This part hangs under a robot's outer arm and takes a 39 x 22 mm cable bundle from the elbow's axis, below the inner arm, up into the outer arm. It is also the elbow's end stop: 50 J at most. Datum: elbow axis, x along the outer arm, z from the floor.

- Outer arm, underside at z = 483: four M10 screws from above at x 204 and 223, y ±32; two 5 mm dowels at x 213.5, y ±38.5; cable opening 27 x 44 at x 214.5.
- Inner arm: underside at z = 348 round the elbow, 123 wide at 190 mm out; folds to 148° either way.
- Two rubber blocks, 24 x 56 x 12, meet its flanks at 149°, centred on z = 381.
- Cable sleeve on the axis, from below: Ø126 skirt, Ø148 flange, three M4 screws at radius 69.
- Cable clamp, from below against z = 332: two M4 screws at x = 160, y ±28.
- Lid, from below against a rim at z = 315: six M4 screws, 9 mm inside its edge.
- Calibration: a 5 mm pin goes up at x = -78.5, y = 0 into the inner arm at 0°; a pad at y = -93, z = 333 has two M5 threads at x ±15.

500 a year.

A hollow tray and post in one piece suit a cored sand casting, and A356 keeps the weight on the moving arm low. The tray's top is at z = 346, 2 mm under the inner arm. It is open below, so the bundle is laid in from underneath, and six M4 threads take a lid.

The post stands from x = 193 to 236 with 8 mm walls, since it takes the stop's blow. Its back is bevelled from 72 to 92 mm wide; a square corner would touch the inner arm just before 148°. The rubber blocks sit in recesses 4 mm deep in these bevels, which locate them in height for bonding.

The post's top 38 mm is solid apart from the cable way. That leaves room for M10 threads of 27.5 mm, 2.75 diameters in aluminium. Three 6.6 mm holes under the sleeve's flange hold the casting down for milling.

The part in FreeCAD (millimetres):

```python
"""Elbow bridge."""

import math
import FreeCAD as App
import Part
from FreeCAD import Vector

STOCK = 2.5  # machining stock on castings
DRAFT = 1.1  # on the faces of castings
LEAD_IN = 0.5
PITCH = {3: 0.5, 4: 0.7, 5: 0.8, 6: 1, 8: 1.25, 10: 1.5, 12: 1.75}
CLEARANCE = {3: 3.4, 4: 4.5, 5: 5.5, 6: 6.6, 8: 9, 10: 11, 16: 18}
BRIDGE_WALL = 6
MARK_PAD = (44, 14, 5)  # length, height, rise of a calibration pad
MARK_PITCH = 30
ELBOW_MARK_Z = 333
ZERO_PIN = (5, 78.5)  # behind the lid, a pin goes up through the tray into the inner arm at 0 degrees: diameter, radius
TRAY_R = 88
TRAY_WEDGE = 11.7
TRAY_BOTTOM = 315
TRAY_FLOOR = 338
TRAY_TOP = 346
TRAY_LID_BOTTOM = 288
TRAY_POST = (193, 236)
TRAY_CORNER = 22
POST_FILLET = 3
TRAY_BEVEL = (36, 212)  # half width of the post's back, x where the bevel meets the side
ELBOW_BUFFER = (24, 56, 12)  # on each bevel; the inner arm meets it at 149 degrees
ELBOW_BUFFER_AT = (12, 381)  # along the bevel, z
BUFFER_RECESS = 4
POST_WALL = 8
TRAY_NECK = (27, 44)  # cable way at the top of the post
TRAY_SCREWS = ((204, 223), 32)
TRAY_DOWEL_Y = 38.5
TRAY_PIN = (5, 16, 8)  # diameter, length, how far it stands out
TRAY_CAP = 38  # solid top of the post
ELBOW_LID_X = (76, 184)
ELBOW_LID_ANGLE = 110
LID_SCREW_INSET = 9
SLEEVE_FLANGE = 148
SLEEVE_SKIRT = 126
SLEEVE_SCREWS = 69  # radius
OUTER_BOTTOM = 483
CLAMP_SCREWS = 56
ELBOW_CLAMP = (160, 332)
UP, DOWN = Vector(0, 0, 1), Vector(0, 0, -1)
XY = App.Placement()
XZ = App.Placement(Vector(0, 0, 0), App.Rotation(Vector(1, 0, 0), 90))  # normal -y


def sin(angle):
    return math.sin(math.radians(angle))


def cos(angle):
    return math.cos(math.radians(angle))


def tan(angle):
    return math.tan(math.radians(angle))


def polar(radius, angles, z=0):
    return [(radius * cos(a), radius * sin(a), z) for a in angles]


def paired(xs, y, z=0):
    return [(x, side * y, z) for x in xs for side in (-1, 1)]


def lifted(points, z):
    return [(p[0], p[1], z) for p in points]


def rounded(corners, grow=0):
    """A polygon of anticlockwise (x, y) or (x, y, radius) corners, moved outward by grow."""
    points, pieces = [Vector(c[0], c[1], 0) for c in corners], []
    for k, corner in enumerate(corners):
        a = (points[k] - points[k - 1]).normalize()
        b = (points[(k + 1) % len(points)] - points[k]).normalize()
        turn = math.degrees(math.atan2(a.cross(b).z, a.dot(b)))
        outward = Vector(a.y + b.y, -a.x - b.x, 0).normalize()
        tip = points[k] + outward * (grow / cos(turn / 2))
        radius = max(corner[2] + math.copysign(1, turn) * grow, 0.5) if len(corner) > 2 else 0
        run, bulge = radius * tan(abs(turn) / 2), radius * (1 / cos(turn / 2) - 1)
        pieces.append((tip - a * run, tip - outward * math.copysign(bulge, turn), tip + b * run, radius))
    edges = []
    for (start, middle, end, radius), following in zip(pieces, pieces[1:] + pieces[:1]):
        if radius:
            edges.append(Part.Arc(start, middle, end).toShape())
        if (following[0] - end).Length > 1e-6:
            edges.append(Part.LineSegment(end, following[0]).toShape())
    return Part.Wire(edges)


def oblong(x0, x1, y0, y1, radius=0):
    return [(x, y, radius) if radius else (x, y) for x, y in ((x0, y0), (x1, y0), (x1, y1), (x0, y1))]


def prism(wire, z0, z1, place=XY):
    face = Part.Face(wire.translated(Vector(0, 0, z0)))
    return face.extrude(Vector(0, 0, z1 - z0)).transformed(place.toMatrix())


def stacked(*levels, place=XY):
    """Straight flanks between outlines, given as (z, wire)."""
    wires = [wire.translated(Vector(0, 0, z)).transformed(place.toMatrix()) for z, wire in levels]
    return Part.makeLoft(wires, True, True)


def drafted(corners, z0, z1, angle=1.0, place=XY):
    """A pad that narrows from z0 to z1."""
    return stacked((z0, rounded(corners)), (z1, rounded(corners, -abs(z1 - z0) * tan(angle))), place=place)


def crowned(corners, half):
    """A side profile in x and z, drafted both ways from the parting at y = 0."""
    inset = -half * tan(DRAFT)
    return stacked((-half, rounded(corners, inset)), (0, rounded(corners)), (half, rounded(corners, inset)), place=XZ)


def slab(corners, half):
    """A side profile in x and z, without draft."""
    return prism(rounded(corners), -half, half, XZ)


def turned(corners):
    """A profile in radius and z, revolved about the z axis."""
    points = [Vector(r, 0, z) for r, z in corners]
    return Part.Face(Part.makePolygon(points + points[:1])).revolve(Vector(0, 0, 0), Vector(0, 0, 1), 360)


def disc(d, z0, z1, x=0, y=0):
    return Part.makeCylinder(d / 2, z1 - z0, Vector(x, y, z0))


def seat(d, mouth, floor, lead=LEAD_IN):
    """The room of a bore with a lead-in at its mouth."""
    return turned([(0, mouth), (d / 2 + lead, mouth), (d / 2, mouth + lead), (d / 2, floor), (0, floor)])


def wedge(radius, angle, end, corner, inset=0.0):
    """Plan of a bridge: a round head on the joint's axis, whose sides close in by angle toward x = end."""
    r, end, corner = radius - inset, end - inset, corner - inset
    half = (90 - angle) / 2
    y, run = wedge_side(r, angle, end), corner * tan(half)
    root = Vector(r * sin(angle), r * cos(angle), 0)
    side = Vector(end - run * cos(angle), y + run * sin(angle), 0)
    middle = Vector(end - corner + corner * cos(half), y - run + corner * sin(half), 0)
    front = Vector(end, y - run, 0)

    def flip(p):
        return Vector(p.x, -p.y, 0)

    curves = [
        Part.Arc(root, Vector(-r, 0, 0), flip(root)),
        Part.LineSegment(flip(root), flip(side)),
        Part.Arc(flip(side), flip(middle), flip(front)),
        Part.LineSegment(flip(front), front),
        Part.Arc(front, middle, side),
        Part.LineSegment(side, root),
    ]
    return Part.Wire([c.toShape() for c in curves])


def wedge_side(radius, angle, x):
    return radius / cos(angle) - abs(x) * tan(angle)


def holes(at, way, d, depth, thread=False, through=False):
    """The rooms of like holes, from the points at along way. depth is that of the thread or of the full diameter."""
    r = d / 2
    core = round(d - PITCH[d] + 0.01, 1) / 2 if thread else r
    drilled = depth + (2 * PITCH[d] if thread and not through else 0)
    pilot = [(core, depth), (core, drilled)] if drilled > depth else []
    tip = depth if through else drilled + core / tan(59)
    room = turned([(0, -0.01), (r, -0.01), (r, depth), *pilot, (0, tip)])
    turn = App.Rotation(Vector(0, 0, 1), way)
    return [room.transformed(App.Placement(Vector(*point), turn).toMatrix()) for point in at]


def tapped(at, way, size, depth, through=False):
    return holes(at, way, size, depth, thread=True, through=through)


def cleared(at, way, size, depth):
    return holes(at, way, CLEARANCE[size], depth, through=True)


def lid_screws(r, angle, xs, head_angle):
    """Where a lid's screws stand."""
    along = [(x, side * wedge_side(r, angle, x)) for x in xs for side in (-1, 1)]
    return along + [(r * cos(a), r * sin(a)) for a in (-head_angle, head_angle)]


SLEEVE_ANGLES = (0, 120, 240)


def mark_pad(radius, z):
    length, height, rise = MARK_PAD
    return drafted(oblong(-length / 2, length / 2, z - height / 2, z + height / 2, height / 2 - 0.5), radius - 6, radius + rise, 2, XZ)


ELBOW_LID_SCREWS = lid_screws(TRAY_R - LID_SCREW_INSET, TRAY_WEDGE, ELBOW_LID_X, ELBOW_LID_ANGLE)
TRAY_AXIS = sum(TRAY_POST) / 2
TRAY_LID_HOLES = tapped(lifted(ELBOW_LID_SCREWS, TRAY_BOTTOM), UP, 4, 10)
TRAY_SLEEVE_HOLES = tapped(polar(SLEEVE_SCREWS, SLEEVE_ANGLES, TRAY_FLOOR - 1), UP, 4, TRAY_TOP + 1 - TRAY_FLOOR, through=True)
TRAY_FIXTURE_HOLES = cleared(polar(SLEEVE_SCREWS, (-45, 45, 180), TRAY_FLOOR - 1), UP, 6, TRAY_TOP + 1 - TRAY_FLOOR)  # to screw it down for milling; the sleeve covers them
TRAY_CLAMP_HOLES = tapped(paired([ELBOW_CLAMP[0]], CLAMP_SCREWS / 2, ELBOW_CLAMP[1]), UP, 4, 8)
TRAY_POST_HOLES = tapped(paired(*TRAY_SCREWS, OUTER_BOTTOM), DOWN, 10, 27.5)
TRAY_DOWEL_HOLES = holes(paired([sum(TRAY_SCREWS[0]) / 2], TRAY_DOWEL_Y, OUTER_BOTTOM), DOWN, TRAY_PIN[0], TRAY_PIN[1] - TRAY_PIN[2])
TRAY_ZERO_HOLE = holes([(-ZERO_PIN[1], 0, TRAY_FLOOR - 3)], UP, ZERO_PIN[0], TRAY_TOP + 4 - TRAY_FLOOR, through=True)
TRAY_MARK_HOLES = tapped([(x, -TRAY_R - MARK_PAD[2], ELBOW_MARK_Z) for x in (-MARK_PITCH / 2, MARK_PITCH / 2)], Vector(0, 1, 0), 5, 6)
BEVEL_WAY = Vector(TRAY_BEVEL[1] - TRAY_POST[0], wedge_side(TRAY_R, TRAY_WEDGE, TRAY_BEVEL[1]) - TRAY_BEVEL[0], 0).normalize()
BUFFER_WAYS = [Vector(-BEVEL_WAY.y, side * BEVEL_WAY.x, 0) for side in (-1, 1)]
BUFFER_AT = Vector(TRAY_POST[0], TRAY_BEVEL[0], ELBOW_BUFFER_AT[1]) + BEVEL_WAY * ELBOW_BUFFER_AT[0] - BUFFER_WAYS[1] * BUFFER_RECESS
BUFFER_SEATS = []
for side, way in zip((-1, 1), BUFFER_WAYS):
    along = Vector(BEVEL_WAY.x, side * BEVEL_WAY.y, 0)
    BUFFER_SEATS.append(App.Placement(Vector(BUFFER_AT.x, side * BUFFER_AT.y, BUFFER_AT.z), App.Rotation(along, way.cross(along), way, "ZXY")))


def buffer_recesses(wall=0.0):
    """Where the bevels are set back for the buffers, or with wall the metal behind these places."""
    width, height, _ = ELBOW_BUFFER
    return [drafted(oblong(-width, width, -height / 2 - 1 - wall / 2, height / 2 + 1 + wall / 2), -wall, BUFFER_RECESS + 1, -30, place) for place in BUFFER_SEATS]


def tray_post(inset=0.0):
    """Plan of the post's back, bevelled so that it clears the inner arm."""
    (rear, front), (half, x) = TRAY_POST, TRAY_BEVEL
    side = wedge_side(TRAY_R, TRAY_WEDGE, x)
    wide = side + (side - half)
    return rounded([(rear - 0.8, 0), (rear, -half, 8), (2 * x - rear, -wide), (front + 20, -wide), (front + 20, wide), (2 * x - rear, wide), (rear, half, 8)], -inset)


def tray_plan(inset=0.0):
    return wedge(TRAY_R, TRAY_WEDGE, TRAY_POST[1], TRAY_CORNER, inset)


def elbow_bridge_skin():
    low, top, front = TRAY_BOTTOM - STOCK - 1, OUTER_BOTTOM + STOCK, TRAY_POST[1]
    skin = crowned(oblong(-100, front + 30, low, TRAY_TOP), 100)
    skin = skin.fuse(prism(tray_post(), TRAY_FLOOR, top + 1)).removeSplitter()
    # the foot of the post, all around on the tray's top
    foot = [
        e for e in skin.Edges
        if e.BoundBox.ZMin > TRAY_TOP - 3 and e.BoundBox.ZMax < TRAY_TOP + 1
        and e.BoundBox.XMin > TRAY_POST[0] - 5 and e.BoundBox.XMax < front + 25
    ]
    skin = skin.makeFillet(POST_FILLET, foot)
    skin = skin.cut(buffer_recesses())
    skin = skin.common(prism(wedge(TRAY_R, TRAY_WEDGE, front + 0.1, TRAY_CORNER), low - 1, top + 1))
    skin = skin.common(crowned(oblong(-110, front, low - 5, top), 100))
    return skin.fuse(mark_pad(TRAY_R, ELBOW_MARK_Z)).removeSplitter()


def elbow_bridge_room():
    wall, (length, width) = BRIDGE_WALL, TRAY_NECK
    room = slab(oblong(-100, 300, TRAY_BOTTOM - 6, TRAY_FLOOR + 1), 100)
    post = prism(tray_post(POST_WALL), TRAY_FLOOR, OUTER_BOTTOM - TRAY_CAP)
    post = post.common(prism(tray_plan(POST_WALL), TRAY_BOTTOM, OUTER_BOTTOM))
    post = post.cut(buffer_recesses(POST_WALL))
    room = room.fuse(post).removeSplitter()
    room = room.fuse(slab([(TRAY_POST[0] - 6, TRAY_FLOOR), (TRAY_AXIS, TRAY_FLOOR), (TRAY_AXIS, TRAY_FLOOR + 20), (TRAY_POST[0] + wall, TRAY_FLOOR + 8)], width / 2 + 2)).removeSplitter()
    room = room.common(prism(tray_plan(wall), TRAY_LID_BOTTOM, OUTER_BOTTOM))
    room = room.cut(disc(2 * TRAY_R - 10, TRAY_FLOOR - 3, TRAY_TOP))
    room = room.cut([disc(14, TRAY_LID_BOTTOM, TRAY_TOP, *point) for point in ELBOW_LID_SCREWS])
    room = room.cut(prism(rounded(oblong(ELBOW_CLAMP[0] - 9, ELBOW_CLAMP[0] + 9, -36, 36, 4)), ELBOW_CLAMP[1] - 2, TRAY_TOP))
    room = room.fuse(disc(SLEEVE_SKIRT - 2 * STOCK, TRAY_BOTTOM, TRAY_TOP + 1)).removeSplitter()
    neck = rounded(oblong(TRAY_AXIS - length / 2 + 0.2, TRAY_AXIS + length / 2 - 0.2, -width / 2, width / 2, 5))
    return room.fuse(prism(neck, OUTER_BOTTOM - TRAY_CAP - 8, OUTER_BOTTOM + STOCK + 1)).removeSplitter()


bridge = elbow_bridge_skin().cut(elbow_bridge_room())
bridge = bridge.common(slab(oblong(-120, 300, TRAY_BOTTOM, OUTER_BOTTOM), 120)).removeSplitter()
bridge = bridge.cut(disc(SLEEVE_FLANGE + 1, TRAY_BOTTOM, TRAY_FLOOR - 1))
bridge = bridge.cut(seat(SLEEVE_SKIRT + 0.6, TRAY_FLOOR - 1, TRAY_TOP + 1))
bridge = bridge.cut(prism(rounded(oblong(ELBOW_CLAMP[0] - 10, ELBOW_CLAMP[0] + 10, -37, 37)), TRAY_BOTTOM, ELBOW_CLAMP[1]))
bridge = bridge.cut(TRAY_LID_HOLES + TRAY_SLEEVE_HOLES + TRAY_CLAMP_HOLES + TRAY_POST_HOLES + TRAY_DOWEL_HOLES + TRAY_MARK_HOLES + TRAY_ZERO_HOLE + TRAY_FIXTURE_HOLES)

result = bridge.removeSplitter()
Part.show(result)
```
